- Body of a dry electronics housing, high up in an underwater vehicle, where every kilogram costs stability.
- Datum: the tube's axis and either end face. Length 300 between two identical cap flanges.
- Each cap has a spigot 204.8 across and 18.5 long, with two radial O-rings of 3.5 cord in grooves with a 199.5 root. Its flange is 238 across.
- Six M5 x 20 screws hold each cap, on a 226 circle, first at 30 degrees, through a 12 thick flange.
- Inside, an electronics tray with a plate 202 across slides in.
- Outside, foam rings with a 239 bore slide over the tube.
- Load: sea pressure at 150 m, 1.5 MPa. Salt water outside.
- One cap carries a zinc anode, which must protect the tube and the other cap too, through bare metal where they meet.
- Make two a year.

Honed 6061 cylinder tube comes with a good bore, so only the ends and the outside need turning. The bore stays at 204 and passes the 202 plate. Each end is opened to 205 over 22, which squeezes the O-rings by 0.75 in 3.5, or 21 %. A lead-in to 207.4 keeps the mouth from cutting them.

The ends stay 238 across for 26, as the M5 holes run about 13 deep into the wall. Between them the outside drops to 226, with 18 long ramps. This takes off about 1.0 litre of metal, 2.7 kg.

The 11 wall left sees 2 x 1.5 x 113² / (113² - 102²) = 16 MPa. At this short length buckling needs roughly 70 MPa of pressure, so it doesn't govern.

Hard anodising protects the tube. Threads and end faces are masked, so that they bond electrically to the caps.

The model, in CadQuery:

```python
"""Electronics tube. Too short to buckle, so its wall is thinned: it rides high in the vehicle."""

import cadquery as cq

CAN_R, BORE_R, SEAL_R = 119, 102, 102.5
SCREW_R, FIRST_SCREW = 113, 30
ELECTRONICS_L = 300
SEAL_BORE_L = 22
WAIST_R, WAIST_START, WAIST_RAMP = 113, 26, 18
LEAD_IN = (1.2, 3.3)
RIM_CHAMFER = 0.5
PITCH = {5: 0.8}


def tapped(size, depth):
    """Ring of tapped holes, sunk from z = 0."""
    pitch = PITCH[size]
    return (
        cq.Workplane("XY")
        .polarArray(SCREW_R, FIRST_SCREW, 360, 6)
        .circle(size / 2)
        .extrude(-depth)
        .polarArray(SCREW_R, FIRST_SCREW, 360, 6)
        .circle(round(size - pitch + 0.04, 1) / 2)
        .extrude(-(depth + 3 * pitch))
    )


length = ELECTRONICS_L

# Half section about z
end = [
    (BORE_R, -SEAL_BORE_L - 0.5),
    (SEAL_R, -SEAL_BORE_L),
    (SEAL_R, -LEAD_IN[1]),
    (SEAL_R + LEAD_IN[0], 0),
    (CAN_R - RIM_CHAMFER, 0),
    (CAN_R, -RIM_CHAMFER),
    (CAN_R, -WAIST_START),
    (WAIST_R, -WAIST_START - WAIST_RAMP),
]
tube = (
    cq.Workplane("XZ")
    .polyline(end + [(r, -length - z) for r, z in end[::-1]])
    .close()
    .revolve(360, (0, 0, 0), (0, 1, 0))
)

screw_holes = tapped(5, 11)
result = tube.cut(screw_holes).cut(screw_holes.mirror("XY", (0, 0, -length / 2)))
```
